This sleeve carries a rotary table's worm shaft and swings the worm out of mesh. It turns in a 32 mm H7 bore, 71.5 mm long; distances run inward from its outer end.

- The shaft's axis is 2.17 mm above the bore's: meshed, 1.25 mm nearer the wheel; freed, 1.25 mm farther.
- The shaft has 16.97 mm journals; its 21 mm collar pushes outward at 71 mm with 1,440 N.
- A 9 mm flange outside takes that thrust; its 29.5 mm hole is chamfered 0.5 mm.
- Next, a ring on the shaft's axis, with a 24 mm bore 12 mm long, turns the sleeve by set screws 3.75 mm along.
- A 5.5 mm dog screw at 9 mm, opposite the wheel, limits the swing.
- An M6 lock screw presses from above at 25 mm.
- Oil enters above at 40 mm and leaves at 56 mm.

Make 1,500 a year.

Both shaft positions lie 2.5 mm from the bore's axis, so the 17 mm hole is that far off centre in the 31.97 mm body. The sleeve is turned from ductile iron bar, whose graphite, with oil, lets the shaft run directly in it.

A milled cross slot has its flat floor 10.5 mm from the axis, 2 mm clear of the hole. It meets the dog at both ends of the swing.

The body's shoulder bears on the flange over about 72 mm²: 1,440 N / 72 mm² = 20 MPa. The nose is centred on the shaft but stays inside the 29.4 mm neck's outline, so the flange slides over it. A flat on the nose fixes the ring's angle.

Two bands are turned 1 mm smaller. One carries oil from inlet to outlet, and a 3 mm hole there feeds the shaft. The other takes the lock screw's dents, whose burrs would otherwise jam the sleeve.

The part in OpenSCAD (millimetres):

```openscad
// Eccentric sleeve. Bore and nose lie off centre toward +y; the stop slot faces +x
// z runs outward along the sleeve's axis; the outer end of the 32 mm bore it turns in is at z = 101
// Drawn at mid-swing: +y is up, +x away from the wheel

$fn = 96;

EDGE = 0.5;
PLAY = 0.03;                    // running fits, taken off the shaft
EASY = 0.05;                    // turned seats in turned bores, taken off the shaft
OILWAY_D = 3;
THROW = 2.5;
SWING = 60;
SLEEVE_D = 32;
SLEEVE_X = 30;
NECK_D = 29.5;
NECK_X = 109.5;
NOSE_D = 24;
NOSE_X = 121.5;
BANDS = [[43, 63], [72, 80]];   // turned 1 smaller: for oil, and for the lock screw's tip
STOP_X = 92;
STOP_FLOOR = 10.5;
STOP_SLOT = 6.5;
NOSE_FLAT = 11.5;
BOSS_X = 101;
OILER_X = 61;
FLANGE_T = 9;
VERNIER_HUB_L = 7.5;
VERNIER_X = BOSS_X + FLANGE_T;
RING_SCREW_X = VERNIER_X + VERNIER_HUB_L / 2;
JOURNAL_D = 17;

eps = 0.01;

body = (SLEEVE_D - PLAY) / 2;
neck = (NECK_D - 0.1) / 2;
nose = (NOSE_D - EASY) / 2;
bands = [
    for (b = BANDS)
        each [[body, b[0] - 2], [body - 0.5, b[0]], [body - 0.5, b[1]], [body, b[1] + 2]]
];

// The turned body and neck, about the main axis
module turned_body() {
    rotate_extrude()
        polygon(concat(
            [[0, SLEEVE_X], [body - EDGE, SLEEVE_X], [body, SLEEVE_X + EDGE]],
            bands,
            [[body, BOSS_X - PLAY], [neck, BOSS_X - PLAY], [neck, NECK_X], [0, NECK_X]]
        ));
}

// The eccentric nose, rooted in the neck
module eccentric_nose() {
    translate([0, THROW, 0])
        rotate_extrude()
            polygon([
                [0, NECK_X - 1], [nose, NECK_X - 1],
                [nose, NOSE_X - EDGE], [nose - EDGE, NOSE_X], [0, NOSE_X]
            ]);
}

// The journal bore, chamfered at its lower mouth
module bore() {
    r = JOURNAL_D / 2;
    translate([0, THROW, 0])
        rotate_extrude()
            polygon([
                [0, SLEEVE_X - eps], [r + EDGE + eps, SLEEVE_X - eps],
                [r, SLEEVE_X + EDGE], [r, NOSE_X + 1], [0, NOSE_X + 1]
            ]);
}

// A flat-floored cut facing +x, with its floor at x and its middle at z
module slot(x, z, width) {
    translate([x, -SLEEVE_D / 2, z - width / 2])
        cube([SLEEVE_D, SLEEVE_D, width]);
}

// A radial hole from the body's surface inward
module oilway(depth) {
    rotate([0, 0, 90 - SWING / 2])
        translate([body - depth, 0, OILER_X])
            rotate([0, 90, 0])
                cylinder(d = OILWAY_D, h = depth);
}

difference() {
    union() {
        turned_body();
        eccentric_nose();
    }
    bore();
    slot(STOP_FLOOR, STOP_X, STOP_SLOT);
    slot(NOSE_FLAT, RING_SCREW_X, 5);
    oilway(8);
}
```
